This is the upper deck of a six-legged robot; a matching plate 32 mm below shares its load. From its centre, six hip servos have their axes at (±120, ±60), tails pointing 45° inward, and at (0, ±100), tails square inward; each offers M2 holes 36 mm behind its axis at ±8, and 30.5 and 22.5 mm behind at ±13.5, round a raised middle 21 mm wide that ends 32.5 mm behind the axis. On top stand M3 posts for two pump groups at (±44, ±31) and (±86, ±31), M3 standoffs at (49.5, ±8.5) and (80.5, ±8.5), and a controller mount with M3 threads 27 mm from the centre on both axes; tabs 8 x 1.5 mm enter at (±104, ±10), and cables need 16 mm grommet holes at (±65, ±39), (26, ±50) and (92.5, 17.5). A foot can push up with 13 N, 100 mm outboard of its hip axis; we build ten a year, for dry use.

Every interface lies in one plane, so a flat laser-cut sheet does the job: 5052, 1.5 mm, edges brushed, anodised.

13 N acts 136 mm from a servo's rearmost screws, which is 1.8 N m. The two plates, 33.5 mm apart between their middles, turn that into about 53 N in the plane of each sheet, where thin sheet is stiff.

The outline is six wings and a narrower waist, 238 x 163 mm overall. Each wing is notched 0.5 mm clear of the servo's raised middle and takes six M2 screws in 2.2 mm holes. The tab slots have 0.3 mm of play.

Three windows along the middle and one in each side wing save about 24 g. They keep close to 4 mm of metal beside the nearest holes. The cable holes beside the waist are mirrored fore and aft, so two at (-26, ±50) stay unused.

The model, in build123d:

```python
"""Top plate."""

from math import cos, radians, sin
from build123d import *

CORNER_X, CORNER_Y, MIDDLE_Y = 120, 60, 100  # hip swing axes from the body's centre
LEGS = {
    "front left": (-CORNER_X, -CORNER_Y, -135, -97, 41),
    "middle left": (0, -MIDDLE_Y, -90, -107, 41),
    "rear left": (CORNER_X, -CORNER_Y, -45, -54, 30),
    "front right": (-CORNER_X, CORNER_Y, 135, 122, 38),
    "middle right": (0, MIDDLE_Y, 90, 70, 39),
    "rear right": (CORNER_X, CORNER_Y, 45, 78, 40),
}
M2_HOLE, M3_HOLE = 2.2, 3.4
RAIL_ROW, RAIL_FIRST, RAIL_PITCH = 13.5, 6.5, 8
TAIL_HOLE_X, TAIL_HOLE_Y = 36, 8
CROWN_HALF = 10.5
CROWN_TAIL = 32.5
SIDE_HOLES = [RAIL_FIRST + k * RAIL_PITCH for k in range(4)]
TAIL_HOLES = [(TAIL_HOLE_X, s * TAIL_HOLE_Y) for s in (-1, 1)]
SHIN_HOLES = TAIL_HOLES + [(SIDE_HOLES[3], s * RAIL_ROW) for s in (-1, 1)]
BODY_HOLES = SHIN_HOLES + [(SIDE_HOLES[2], s * RAIL_ROW) for s in (-1, 1)]
NOTCH_HALF, NOTCH_TAIL = CROWN_HALF + 0.5, CROWN_TAIL + 0.5  # plates clear the servo's raised middle
SHEET = 1.5
PLATE = SHEET  # one thickness for the whole frame
WING_START, WING_HALF, WAIST_Y, WAIST_X, END_X = 18.5, 19, 50, 43, 109  # the plates' outline from above
END_PLATE_X = 104
TAB_Y = 10
TAB_W = 8
SLOT_PLAY = 0.3
FEED_HOLES = [(65, 39), (26, 50)]  # corner and middle legs
GROMMET_HOLE = 16
WING_WINDOW, WING_WINDOW_Y = (28, 18), 48
DECK_WINDOWS = [(-65, 56, 44), (0, 42, 42), (65, 20, 44)]  # x, length, width
HARNESS_HOLE = (92.5, 17.5)
MOUNT_SCREW = 27
GROUP_X = 65
POST_X = 21
POST_Y = 31
HUB_SCREW = (15.5, 8.5)


def polar(r, angle):
    return r * cos(radians(angle)), r * sin(radians(angle))


def both_ways(x, y):
    return [(sx * x, sy * y) for sx in (-1, 1) for sy in (-1, 1)]


def hip_servo_at(leg):
    x, y, out = LEGS[leg][:3]
    return Pos(x, y) * Rot(0, 0, out + 180)


MOUNT_SCREWS = [polar(MOUNT_SCREW, a) for a in (0, 90, 180, 270)]
POSTS = [(s * GROUP_X + x, y) for s in (-1, 1) for x, y in both_ways(POST_X, POST_Y)]
HUB_POSTS = [(GROUP_X + x, y) for x, y in both_ways(*HUB_SCREW)]


def body_outline():
    """What top and bottom plate share: six wings notched for the hip servos, slots for the end plates, holes for the leg feeds."""
    corner = hip_servo_at("rear right")
    inner, outer = [(corner * Pos(WING_START, s * WING_HALF)).position for s in (-1, 1)]
    wing_y = MIDDLE_Y - WING_START
    quarter = [(END_X, outer.Y - (outer.X - END_X)), (outer.X, outer.Y), (inner.X, inner.Y), (inner.X - (inner.Y - WAIST_Y), WAIST_Y),
               (WAIST_X, WAIST_Y), (WING_HALF, WAIST_Y + WAIST_X - WING_HALF), (WING_HALF, wing_y)]
    half = quarter + [(-x, y) for x, y in reversed(quarter)]
    with BuildSketch() as outline:
        Polygon(*half, *[(-x, -y) for x, y in half], align=None)
        fillet(outline.vertices(), 3)
        with Locations(*[hip_servo_at(leg) for leg in LEGS]):
            RectangleRounded(2 * NOTCH_TAIL, 2 * NOTCH_HALF, 1, mode=Mode.SUBTRACT)
            with Locations(*BODY_HOLES):
                Circle(M2_HOLE / 2, mode=Mode.SUBTRACT)
        with Locations(*both_ways(END_PLATE_X, TAB_Y)):
            Rectangle(PLATE + SLOT_PLAY, TAB_W + SLOT_PLAY, mode=Mode.SUBTRACT)
        with Locations(*[p for hole in FEED_HOLES for p in both_ways(*hole)]):
            Circle(GROMMET_HOLE / 2, mode=Mode.SUBTRACT)
        with Locations((0, -WING_WINDOW_Y), (0, WING_WINDOW_Y)):
            RectangleRounded(*WING_WINDOW, 5, mode=Mode.SUBTRACT)
    return outline.sketch


outline = body_outline()
with BuildPart() as plate:
    with BuildSketch():
        add(outline)
        with Locations(*POSTS, *HUB_POSTS, *MOUNT_SCREWS):
            Circle(M3_HOLE / 2, mode=Mode.SUBTRACT)
        with Locations(HARNESS_HOLE):
            Circle(GROMMET_HOLE / 2, mode=Mode.SUBTRACT)
        for x, length, width in DECK_WINDOWS:
            with Locations((x, 0)):
                RectangleRounded(length, width, 5, mode=Mode.SUBTRACT)
    extrude(amount=PLATE)

result = plate.part
```
